Inside a robot's wrist, in oil, an intermediate gear of 85 teeth turns on a ball bearing of 20 × 47 × 14 mm, and a fixed pin must hold that bearing. The casting below offers a flat face with a 20 mm reamed hole, 10 deep, and an M8 thread at its bottom. The bearing's near side has to stand 38 mm above this face. One M8 screw of class 12.9 comes from above, with a 24 mm washer 2 mm thick. The gear lies in line between two others, so their tooth forces add up to 1.6 kN at peak, 47 mm above the face. Only the bearing's inner ring may be touched. One pin goes into each of 400 robots a year.

The pin is a short cantilever, and its foot matters most: 1.6 kN at 47 mm tips it with 75 N·m. The foot is 36 mm across and seats on the flat round the 20 mm hole. With about 27 kN from the M8 screw, this ring stays closed up to 27,000 × 5.9 mm = 159 N·m.

A spigot of 19.96 mm locates it in the reamed hole and stops short of the bottom, so the face seats. Above, the body tapers to a 26 mm shoulder that touches only the inner ring.

The bearing's seat reaches 13.8 mm up a ring 14 mm wide. The washer therefore meets the ring first. Between the 13 mm screw head and the ring it yields at about 5 kN, bends through the gap of 0.2 mm and then rests on the pin's end too. The ring is so held with up to 5 kN, which is enough, as straight teeth don't push along the pin. The rest of the 27 kN goes straight into the pin's end. The ring's share joins it through the shoulder, so the foot gets all 27 kN. A 9 mm hole lets the screw through the whole length, so one screw holds pin and bearing together.

All of it is round, so it is turned from C45. Bending stress stays under 20 MPa, which needs no hardening, and the oil prevents rust.

The part in build123d (millimetres):

```python
"""Idler pin."""

import math
from build123d import *

PLAY = 0.04        # off a pilot or shaft, on the diameter


def belt_edges(circles, inset=0.0):
    """The arcs and lines of a belt laid anticlockwise round circles (u, v, r); a negative r is a hollow, 0 a sharp corner."""
    rims = [(Vector(u, v), r - inset) for u, v, r in circles]
    normals = [math.atan2((b - a).Y, (b - a).X) - math.acos((p - q) / (b - a).length) for (a, p), (b, q) in zip(rims, rims[1:] + rims[:1])]
    on = lambda rim, t: rim[0] + Vector(math.cos(t), math.sin(t)) * rim[1]
    edges = []
    for k, rim in enumerate(rims):
        first, last = normals[k - 1], normals[k]
        turn = (last - first) % math.tau if rim[1] > 0 else -((first - last) % math.tau)
        if rim[1]:
            edges.append(Edge.make_three_point_arc(on(rim, first), on(rim, first + turn / 2), on(rim, last)))
        edges.append(Edge.make_line(on(rim, last), on(rims[(k + 1) % len(rims)], last)))
    return edges


def belt(circles, inset=0.0):
    return Face(Wire(belt_edges(circles, inset)))


def corners(points):
    """The circles that round a polygon's corners (u, v) or (u, v, radius)."""
    if sum(a[0] * b[1] - a[1] * b[0] for a, b in zip(points, points[1:] + points[:1])) < 0:
        points = points[::-1]
    circles = []
    for before, here, after in zip(points[-1:] + points[:-1], points, points[1:] + points[:1]):
        p, r = Vector(here[:2]), here[2] if len(here) > 2 else 0
        a, b = (Vector(before[:2]) - p).normalized(), (Vector(after[:2]) - p).normalized()
        centre = p + (a + b) * (r / abs(a.cross(b).Z)) if r else p
        circles.append((centre.X, centre.Y, math.copysign(r, b.cross(a).Z)))
    return circles


def outline(points):
    return belt(corners(list(points)))


def section(points):
    """Half the section of a round piece about z, from (r, z) corners."""
    return Plane.XZ * outline(points)


def machine(cuts):
    """Takes the cuts off the part that is being built, one after another."""
    for cut in cuts:
        add(cut.cutters(), mode=Mode.SUBTRACT, clean=False)


WRIST_GEAR_Y = 163
IDLER_BEARING = (20, 47, 14)
GEAR_FACE = -125
IDLER_SEAT = GEAR_FACE + WRIST_GEAR_Y
IDLER_PIN = [(4.5, -9.5), (9.2, -9.5), (10 - PLAY / 2, -8.5), (10 - PLAY / 2, 0), (18, 0), (18, IDLER_SEAT - 8), (13, IDLER_SEAT - 3), (13, IDLER_SEAT), (IDLER_BEARING[0] / 2, IDLER_SEAT),
             (IDLER_BEARING[0] / 2, IDLER_SEAT + 13), (9.2, IDLER_SEAT + 13.8), (4.5, IDLER_SEAT + 13.8)]
profile = IDLER_PIN
cuts = ()

with BuildPart() as part:
    revolve(section(profile), Axis.Z)
    machine(cuts)

result = part.part
```
